- Closes the underside of an 88 g quadcopter and gives its sensors a view of the ground.
- Datum: craft axis, nose toward −y, heights above ground.
- Frame: round opening, radius 29.5 at height 11; chin slot 7.6 wide at the nose, its sides beginning at y = −29.4.
- Circuit board: underside at 12.8, to be clamped against frame bosses at (±21.6, ±7.5), which have pilots for 1.7 mm screws.
- Ultrasonic probe: (0, −4), diameter 9.8, in a rubber sleeve of diameter 11.9 whose 1.15 thick flange is squeezed against the board.
- Flow camera: (0, −16), lens diameter 4.4, ending at 7.0.
- Infrared receiver: (0, 22.6), diameter 3.4.
- Front infrared receiver, behind the nose: body 5 wide, from y = −29.7 to −27.7, underside at 11.6.
- Two light guides: (±9.5, −10), diameter 2.4, collars resting at 7.5.
- Processor at (0, 10) sheds 0.7 W downward.
- Motor leads: two, 0.7 thick, along the ribs of each of the frame's four diagonal arms; they enter about 7 to either side of the diagonal, at height 11.8.
- 200,000 a year; must survive 1 m drops.

This piece has to close, clamp and aim at once, so I mould it in PC-ABS with everything drawn along one axis. It is a shallow dish with a 1.1 mm wall and its floor 5.3 mm above the ground. Its lip enters the frame by 1.6 mm with about 0.2 mm of gap, and a small tongue fills the chin slot. The tongue reaches only 0.15 mm between the slot's sides, so it is the four screws that set the angle, to within half a degree.

Four hollow posts rise to the board at 12.8 mm. The screw heads sit deep inside them on a 1.2 mm web, so the same screws hold belly and board.

The probe's socket stops 1.0 mm short of the board, which squeezes the 1.15 mm flange by 0.15 mm. The flow camera's opening flares from 4.8 to about 6.2 mm so that its edge stays out of view. Seven slots under the processor let warm air out. Notches in the lip on the diagonals pass the motor leads, and one at the nose clears the front receiver.

CAD program (build123d, mm):

```python
"""Belly."""

from functools import cache
from math import cos, radians, sqrt, tan
from build123d import *

DRAFT = 1.0
RIB_DRAFT = 0.6
WALL = 1.2
THIN = 1.0
SKIRT_R, SKIRT_Z = 30.8, 11.0
ARM_ANGLES = (-135, -45, 45, 135)  # front right, front left, rear left, rear right
ARM_L = 57.0
RIB_SPLAY = 6.3
POD_R = 5.5
NOSE_Y = -32.2
NOSE_WALL, NOSE_ROOM_W = 2.5, 7.6
EYE_D = 3.4
BOARD_Z = 12.8
BELLY_SCREWS = tuple((i * 21.6, j * 7.5) for i in (-1, 1) for j in (-1, 1))
CLEAR_D = 2.0
PROCESSOR_AT = (0, 10.0)
PROBE_AT = (0, -4.0)
PROBE_D = 9.8
SLEEVE_D = 11.8
FLOW_AT = (0, -16.0)
FLOW_H = 5.8
FLOW_LENS_D = 4.4
TAIL_EYE_AT = (0, 22.6)
LAMPS = ((-9.5, -10.0), (9.5, -10.0))
GUIDE_D = 2.4
GUIDE_SEAT_Z = 7.5
BELLY_Z, BELLY_FLAT_R, BELLY_R, BELLY_WALL = 5.3, 15.0, 29.3, 1.1
LIP_Z, POST_D, POST_BORE = 12.6, 5.8, 3.8
GRILLE_SLOTS, GRILLE_PITCH, GRILLE_W, GRILLE_L = 7, 2.8, 1.2, 9.0


def level(z0, z1, at=(0, 0)):
    """A sketch plane at z0 that looks toward z1."""
    return Plane((*at, z0), x_dir=(1, 0, 0), z_dir=(0, 0, 1 if z1 > z0 else -1))


def turned(*points):
    """A solid of revolution about z from (r, z) corners."""
    with BuildPart() as solid:
        with BuildSketch(Plane.XZ):
            Polygon(*points, align=None)
        revolve(axis=Axis.Z)
    return solid.part


def peg(d, z0, z1, at=(0, 0), draft=RIB_DRAFT):
    """A round boss or core pin, d across at z0, that narrows toward z1."""
    tip = d - 2 * abs(z1 - z0) * tan(radians(draft))
    return Pos(*at) * turned((0, z0), (d / 2, z0), (tip / 2, z1), (0, z1))


def pad(w, l, z0, z1, at=(0, 0), r=0.0, draft=DRAFT):
    """A block, w by l at z0, that narrows toward z1."""
    with BuildPart() as solid:
        with BuildSketch():
            RectangleRounded(w, l, r) if r else Rectangle(w, l)
        extrude(amount=abs(z1 - z0), taper=draft)
    return level(z0, z1, at) * solid.part


def rib_v(u, inset=0.0):
    """How far from the arm's middle a rib's outer face, or a line inset from it, lies at u."""
    return (POD_R - inset) / cos(radians(RIB_SPLAY)) + (ARM_L - u) * tan(radians(RIB_SPLAY))


def dish(inset, z1):
    """The belly's dish up to z1, inset from its outside."""
    run, rise = BELLY_R - BELLY_FLAT_R, SKIRT_Z - 0.3 - BELLY_Z
    arc_r = (run ** 2 + rise ** 2) / (2 * rise)
    r = BELLY_R - inset
    z = BELLY_Z + arc_r - sqrt((arc_r - inset) ** 2 - (r - BELLY_FLAT_R) ** 2)
    lean = (z1 - z) * tan(radians(DRAFT)) * (1 if inset else -1)
    with BuildPart() as solid:
        with BuildSketch(Plane.XZ):
            with BuildLine():
                TangentArc((BELLY_FLAT_R, BELLY_Z + inset), (r, z), tangent=(1, 0))
                Polyline((r, z), (r + lean, z1), (0, z1), (0, BELLY_Z + inset), (BELLY_FLAT_R, BELLY_Z + inset))
            make_face()
        revolve(axis=Axis.Z)
    return solid.part


def belly_skin():
    with BuildPart() as skin:
        add(dish(0, LIP_Z))
        # tongue that closes the chin
        add(pad(NOSE_ROOM_W - 0.5, 2.6, SKIRT_Z - 0.1, SKIRT_Z - 1.1, (0, NOSE_Y + NOSE_WALL + 1.45), 0.3))
        for at in BELLY_SCREWS:
            add(peg(POST_D - 0.2, LIP_Z - 1, BOARD_Z, at))
    return skin.part


def belly_room():
    """The belly's inside less its posts and sockets."""
    root, top = BELLY_Z + BELLY_WALL / 2, BOARD_Z + 1
    with BuildPart() as room:
        add(dish(BELLY_WALL, top))
        for angle in ARM_ANGLES:
            add(Rot(Z=angle) * pad(5, 2 * rib_v(SKIRT_R) - 1, top, SKIRT_Z + 0.1, (BELLY_R - 1, 0)))  # notch for the motor leads
        add(pad(NOSE_ROOM_W, 5, top, SKIRT_Z + 0.1, (0, -BELLY_R)))  # notch for the front receiver
        for at in BELLY_SCREWS:
            add(peg(POST_D + 0.2, root, BOARD_Z, at), mode=Mode.SUBTRACT)
        add(peg(SLEEVE_D + 2.3, root, BOARD_Z - THIN, PROBE_AT), mode=Mode.SUBTRACT)
        add(peg(SLEEVE_D + 0.1, BOARD_Z, BELLY_Z + BELLY_WALL + 0.3, PROBE_AT))
        add(peg(FLOW_LENS_D + 3, root, BOARD_Z - FLOW_H + THIN, FLOW_AT), mode=Mode.SUBTRACT)
        for at in LAMPS:
            add(peg(GUIDE_D + 2, root, GUIDE_SEAT_Z, at), mode=Mode.SUBTRACT)
    return room.part


def belly_openings():
    """Screw wells, sensor openings and the grille under the processor."""
    below = BELLY_Z - 1
    with BuildPart() as openings:
        for at in BELLY_SCREWS:
            add(peg(POST_BORE + 0.15, below, BOARD_Z - WALL, at))
            add(peg(CLEAR_D + 0.05, BOARD_Z - WALL - 0.5, BOARD_Z + 0.3, at))
        add(peg(PROBE_D + 0.6, below, BELLY_Z + BELLY_WALL + 0.6, PROBE_AT))
        lens_z = BOARD_Z - FLOW_H
        add(Pos(*FLOW_AT) * turned((0, below), (FLOW_LENS_D / 2 + 1.3, below), (FLOW_LENS_D / 2 + 0.2, lens_z), (FLOW_LENS_D / 2 + 0.18, lens_z + THIN + 0.3), (0, lens_z + THIN + 0.3)))
        add(peg(EYE_D + 0.8, below, SKIRT_Z - 1.5, TAIL_EYE_AT))
        for at in LAMPS:
            add(peg(GUIDE_D + 0.1, below, GUIDE_SEAT_Z + 0.3, at))
        with BuildSketch(Plane.XY.offset(below)):
            with Locations(PROCESSOR_AT):
                with GridLocations(GRILLE_PITCH, 0, GRILLE_SLOTS, 1):
                    SlotOverall(GRILLE_L, GRILLE_W + 0.1, rotation=90)
        extrude(amount=BELLY_WALL + 1.7, taper=DRAFT)
    return openings.part


@cache
def make_belly():
    with BuildPart() as belly:
        add(belly_skin())
        add(belly_room(), mode=Mode.SUBTRACT)
        add(belly_openings(), mode=Mode.SUBTRACT)
    return belly.part


result = make_belly()
```
